- Holds one driven wheel's axle on a driverless vehicle and slides up and down with it as the suspension moves.
- Datum: wheel axis, and the upright plane through two guide posts.
- Posts: 20 f7, vertical, 62 mm before and behind the axis. They run in plain bushes 20 x 23 x 20 mm, one at the top and one at the bottom of each post's passage.
- Axle: two 6205 bearings (25 x 52 x 15 mm) with 30 mm between them. The outer bearing's outboard face lies 27 mm outboard of the posts' plane.
- Gearhead adapter: bolts to the inboard side, 30 mm from the posts' plane, with M6 screws on 76 mm x 44 mm high. Its 52 mm recess, 3 mm deep, fits over the inner bearing.
- Springs, 44 mm across, stand round the posts 35 mm above the axis; rubber buffers sit 35 mm below it.
- Wheel: 780 N, 60 mm outboard of the posts; its hub begins at 35 mm.
- Gearmotor torque: up to 40 N m about the wheel axis.
- 40 a year.

Everything here depends on bores that line up, so I mill the carrier from 6061-T6 flat bar. A casting would need the same machining, plus a pattern for 40 pieces a year.

The block is 170 x 70 x 60 mm. The length and width give each 44 mm spring a full seat, and the height follows from the spring and buffer faces. Both bearings sit in one 52 H7 bore, cut in one pass so that they share an axis. A 3 mm lip stops the outer one. The inner one stands 3 mm out of the block, where it centres the adapter.

The wheel's overhang makes 780 N × 60 mm = 47 N m. Bush centres 50 mm apart on two posts turn that into about 470 N a bush, or 1.2 MPa. The motor's torque adds 400 N at right angles; together they stay under 2 MPa. The 23 H7 bush bores are reamed in one set-up, with 24.5 mm of metal between each and the bearing bore. The M6 holes are 16 mm deep.

CAD program (CadQuery, mm):

```python
"""Wheel carrier. z is the wheel's axis, pointing outboard from the block's inboard face; y is up. The posts' plane lies at z = 30."""

import cadquery as cq

BEARING_D = 52
CARRIER_L, CARRIER_W, CARRIER_H, CARRIER_LIP = 170, 60, 70, 3
POST_X = 62
BUSH_D = 23
ADAPTER_HOLES = (76, 44)
CARRIER_TAP = 16
AFT = (1, 0, 0)


def turned(*steps):
    """Round piece about z, from the (diameter, z) corners of its half section."""
    return cq.Workplane("XZ").polyline([(d / 2, z) for d, z in steps]).close().revolve(360, (0, 0), (0, 1))


part = cq.Workplane("XY").box(CARRIER_L, CARRIER_H, CARRIER_W, centered=(True, True, False))
part = part.cut(
    turned((0, 0), (BEARING_D + 1, 0), (BEARING_D, 0.5), (BEARING_D, CARRIER_W - CARRIER_LIP), (BEARING_D - 6, CARRIER_W - CARRIER_LIP),
           (BEARING_D - 6, CARRIER_W), (0, CARRIER_W))
)
for y in (-CARRIER_H / 2, CARRIER_H / 2):
    side = cq.Workplane(cq.Plane(origin=(0, y, CARRIER_W / 2), xDir=AFT, normal=(0, y, 0)))
    part = (
        part.copyWorkplane(side)
        .pushPoints([(-POST_X, 0), (POST_X, 0)])
        .cskHole(BUSH_D, BUSH_D + 1, 90)
    )
part = (
    part.copyWorkplane(cq.Workplane("XY"))
    .rect(*ADAPTER_HOLES, forConstruction=True)
    .vertices()
    .circle(6 / 2)
    .cutBlind(CARRIER_TAP)
)

result = part
```
